Bars, insulating film and extrusions all vary in thickness, yet a busbar housing clamps properly only if the core between its jaws has the right width. This part makes up the difference, chosen for each section at assembly.

- Gap to fill: 0.3 to 1.21 mm, usually about 0.6.
- One side: the flat back of an aluminium profile, 980 x 98 mm.
- Other side: the wall of a folded polyester liner, 1000 x 98 mm, whose folds have 1 mm outside radii along both long edges. The film must not be cut or creased.
- Pressure 0.65 MPa on average.
- Heat from the bars, at about 103 °C, passes through it to the housing.
- 1,200 sections a year, each with one.

What varies here is thickness, so I keep one outline and let the sheet gauge do the fitting. The usual piece is 0.61 mm thick, and others from 0.3 to 1.21 mm are cut to the same contour. Laser cutting suits this: 1,200 a year over several gauges needs no press tool.

The sheet is aluminium 5052-H32. It hardly resists the heat on its way to the housing, and doesn't creep at 103 °C under 0.65 MPa, as a plastic packing could.

It is 980 mm long, like the profile behind it, so the film runs 10 mm past each end. Its height is 96 mm: the liner's 98 less a 1 mm radius at each fold. It thus backs the full height of the flat wall, and no metal edge presses on a fold. The corners are rounded to 3 mm, since a sharp one could pierce the film. The laser leaves the edges square, with a burr that could cut it too. So every piece is deburred all round before assembly and its edges are rounded to 0.1 mm, which even the 0.3 mm sheet has room for on both faces; the side that had the burr goes toward the profile.

CAD program (FreeCAD, mm):

```python
"""Stack shim."""

import FreeCAD as App
import Part
from FreeCAD import Vector

BAR_H = 95
WRAP_T = 0.5  # two layers of polyester film with their adhesive
WRAP_H = BAR_H + 2 * WRAP_T
STACK_L = 1000  # the lined length
SHIM_T = 0.61  # chosen for each section from 0.3 to 1.21: it takes up what bars, film and extrusions stray
PRESS_L = STACK_L - 20  # as long as the profile; the liner runs past both ends
PLATE_R = 3
BREAK_R = 0.1  # deburred all round, to spare the film; the side that had the burr goes toward the profile

# Between the liner and the profile: it brings the core to the jaws' width
shim = Part.makeBox(PRESS_L, WRAP_H, SHIM_T, Vector(-PRESS_L / 2, -WRAP_H / 2, 0))
corners = [e for e in shim.Edges if abs(e.Length - SHIM_T) < 1e-6]
shim = shim.makeFillet(PLATE_R, corners)
rims = [e for e in shim.Edges if e.Length > SHIM_T + 1e-6]  # round both faces
shim = shim.makeFillet(BREAK_R, rims)

result = shim
Part.show(result)
```
